We need a ledge that carries one end of a loose steel grating inside a sump. It goes on the inner face of a 3 mm end wall that leans outward 7 degrees. Datum: the point on that face, mid-width, level with the grating's underside.

The grating has 24 bars, 2 mm thick and 33.3 mm apart, centred on the datum. Their ends stop 5.6 mm from the wall, and the grating can slide 3.7 mm either way. The sump's side walls are 400 mm either side at this level and close in by 7 degrees below it. The sump twists on uneven floors, so don't tie the side walls together.

A drum standing near this end brings 2.6 kN over a width of 585 mm. Nothing may yield at 1.5 times that. The ledge sits above oil and coolant and may get wet. Quantity: 2,000 a year.

The seat has to lie level on a leaning wall, so a strip of 3.04 mm S235 is laser cut and folded to 83 degrees instead of square. The 30 mm leg lies flat on the wall and is welded all round, which seals the lap. The rounded heel leaves a groove for the upper bead, below the seat's face.

The seat is 35 mm wide. With the grating slid fully away, the bars still overlap it by about 25 mm.

If the bars bear on the inner edge, the lever to the bend is 27.6 mm: 2,600 / 585 x 27.6 / 1.54 gives 80 MPa, or 120 at 1.5 times the load, against 235. Sheet of 2 mm would yield there.

At 776 mm long it passes the outer bars by 4 mm at each end, yet stays at least 8 mm clear of the side walls, so the sump can twist. It is powder coated with the sump.

CAD program (CadQuery, mm):

```python
"""Seat angle."""

from math import cos, radians, sin, tan
import cadquery as cq

LEAN = 7  # of all four walls
SHEET, BEND_R = 3.04, 3.5  # 11 gauge; one radius for all bends
SEAT_LENGTH, SEAT_WIDTH, SEAT_LEG = 776, 35, 30  # a seat angle on each end wall, clear of the side walls, so that the sump can twist on an uneven floor


def along(start, lean, length):
    """The point at a length from start, on a line that leans back from upright."""
    return start[0] - length * sin(radians(lean)), start[1] + length * cos(radians(lean))


thick = SHEET
length = SEAT_LENGTH
top = SEAT_WIDTH
leg = SEAT_LEG

foot = along((0, 0), -LEAN, -leg)
inner_foot = along(foot, 90 - LEAN, thick)  # square across the sheet
inner_corner = (-thick * tan(radians((90 + LEAN) / 2)), -thick)

result = (
    cq.Workplane("XZ")
    .polyline([foot, (0, 0), (-top, 0), (-top, -thick), inner_corner, inner_foot])
    .close()
    .extrude(length / 2, both=True)
    # outside of the bend
    .edges(cq.selectors.NearestToPointSelector((0, 0, 0)))
    .fillet(BEND_R + thick)
    # inside of the bend
    .edges(cq.selectors.NearestToPointSelector((inner_corner[0], 0, inner_corner[1])))
    .fillet(BEND_R)
)
```
